This lever is the end stop of a robot's turning base: a dog on the turret pushes it over to either side until it lies on a steel seat, 36° from upright. It swings on a 16 mm shoulder screw that leaves 20 mm for it between a wave washer and the head; measured from that pivot, the base's flat top is 18 mm below, the seat faces lie 14 mm to either side of the lever's centreline and end 50 mm along it, and the upright lever must stand in the path of the dog, whose underside is 73 mm up. At the drive's peak the dog presses 24.6 kN square onto the lever's side, over a patch 80 to 88 mm from the pivot, in a wet booth; 600 a year are needed.

The seats and the screw settle the section: 28 mm wide and 20 thick. The load acts about 35 mm beyond the seat's edge, so bending is 24.6 kN x 35 mm = 860 N m. Over 20 x 28²/6 = 2,610 mm³ that is 330 MPa. Mild steel would bend, so I take 42CrMo4 plate tempered to about 30 HRC, which stays under half its yield.

The lever reaches 100 mm above the pivot. With 9 mm corners its side stays straight to 91 mm, which covers the whole patch. Below the pivot it ends at 14 mm. There the rounded corner swings at 16 mm and clears the base, where a square one would swing at 20 and hit it.

The outline is laser-cut. The 16 mm eye is drilled and reamed afterwards, since it is the bearing. Paint keeps off rust.

The part in OpenSCAD (millimetres):

```openscad
// Stop lever.

$fn = 96;
eps = 0.01;

width = 28;
reach = 100;
thickness = 20;
lever_eye = 16;

module outline(u0, u1, v0, v1, radius) {
    translate([u0 + radius, v0 + radius])
        offset(r = radius)
            square([u1 - u0 - 2 * radius, v1 - v0 - 2 * radius]);
}

difference() {
    linear_extrude(thickness)
        outline(-width / 2, width / 2, -14, reach, 9);
    translate([0, 0, -eps])
        cylinder(d = lever_eye, h = thickness + 2 * eps);
}
```
